This head joins a gas spring's rod to the steering column and holds the hand lever that unlocks the spring.

Datum: the face toward the rod, against which a jam nut tightens. The M10x1 rod enters 11.4 mm. A 3 mm pin stands 4.3 mm out of it.

The lever is a 5.5 mm round bar. From its tip, it is flattened to 3.7 mm at 0 to 5.2 and 11.7 to 18.2 mm. It crosses the axis and rocks about a point 19 mm from the datum and 7.7 mm off the axis, leaning 4 to 21 degrees toward the rod. It must go in without a pivot pin and stay in once the rod is fitted.

An M8 bolt, parallel to the lever, crosses at 33 mm. Its bracket slot is 12.5 mm wide; the cheeks reach 8 mm toward the rod and the slot is 12 mm deep beyond the bolt.

Loads: 1,200 N along the axis. 20,000 a year, outdoors.

Holding the lever without a pivot pin is done by keyholes, milled from both sides into a turned bar of free-cutting 11SMnPb30, 17 mm across and 40 mm long.

The round openings, 8 and 6.5 mm across, pass the 5.5 mm bar. The lever then slides into 4 mm slots, which take its flats but not the round part between them. That part is caught in the 9 mm bore. Once the rod is in to 11.4 mm, it blocks the way back to the openings. The slots end at 22 mm, where the tip rocks, and at 21.1 mm, where the lever rests.

The bore is 23 mm deep and tapped for 16 mm, which leaves run-out beyond the rod.

Two flats 12 mm apart fit the bracket. They start 9 mm before the bolt, clear of the cheeks. Through the 8.2 mm hole about 87 mm² remain: 1,200 / 87 = 14 MPa. The outside is painted, with the thread masked.

The model, in CadQuery:

```python
"""Release head."""

from math import radians, tan
import cadquery as cq

EYE_HOLE = 8.2
HOLE_CHAMFER = 0.3
LEAD_IN = 0.5
THREAD_D, PITCH = 10, 1  # M10 x 1
TAP_DRILL = THREAD_D - PITCH
HEAD_D = 17
HEAD_L = 40
HEAD_TAP, HEAD_BORE_L, HEAD_POINT = 16, 23, TAP_DRILL / 2 / tan(radians(70))
FLATS_AF, FLATS_L, HEAD_HOLE_AT = 12, 16, 33
SLOT_W, SLOT_R, SLOT_END = 4, 1.5, 22
NEAR_KEYHOLE = (8, 10.5, SLOT_END)  # diameter, centre, end of its slot
FAR_KEYHOLE = (6.5, 9, 21.1)  # the lever rests on this slot's end

head = cq.Workplane("XY").circle(HEAD_D / 2).extrude(HEAD_L).faces("|Z").edges().chamfer(LEAD_IN)

bore = (
    cq.Workplane("XZ")
    .polyline(
        [
            (0, 0),
            (THREAD_D / 2, 0),
            (THREAD_D / 2, HEAD_TAP),
            (TAP_DRILL / 2, HEAD_TAP),
            (TAP_DRILL / 2, HEAD_BORE_L),
            (0, HEAD_BORE_L + HEAD_POINT),
        ]
    )
    .close()
    .revolve(360, (0, 0), (0, 1))
)
head = head.cut(bore)

for side, (key_d, key_at, slot_end) in ((1, NEAR_KEYHOLE), (-1, FAR_KEYHOLE)):
    keyhole = (
        cq.Sketch()
        .push([(0, (key_at + slot_end) / 2)])
        .rect(SLOT_W, slot_end - key_at)
        .reset()
        .vertices()
        .fillet(SLOT_R)
        .reset()
        .push([(0, key_at)])
        .circle(key_d / 2)
        .reset()
        .clean()
    )
    head = head.cut(cq.Workplane("XZ").placeSketch(keyhole).extrude(side * HEAD_D))

flats = (
    cq.Workplane("XY", origin=(0, 0, HEAD_L - FLATS_L))
    .pushPoints([(0, side * (FLATS_AF + HEAD_D) / 2) for side in (1, -1)])
    .rect(HEAD_D, HEAD_D)
    .extrude(FLATS_L)
)
head = head.cut(flats)

for plane, side in (("ZX", 1), ("XZ", -1)):
    head = (
        head.copyWorkplane(cq.Workplane(plane, origin=(0, side * FLATS_AF / 2, HEAD_HOLE_AT)))
        .pushPoints([(0, 0)])
        .cskHole(EYE_HOLE, EYE_HOLE + 2 * HOLE_CHAMFER, 90)
    )

result = head
```
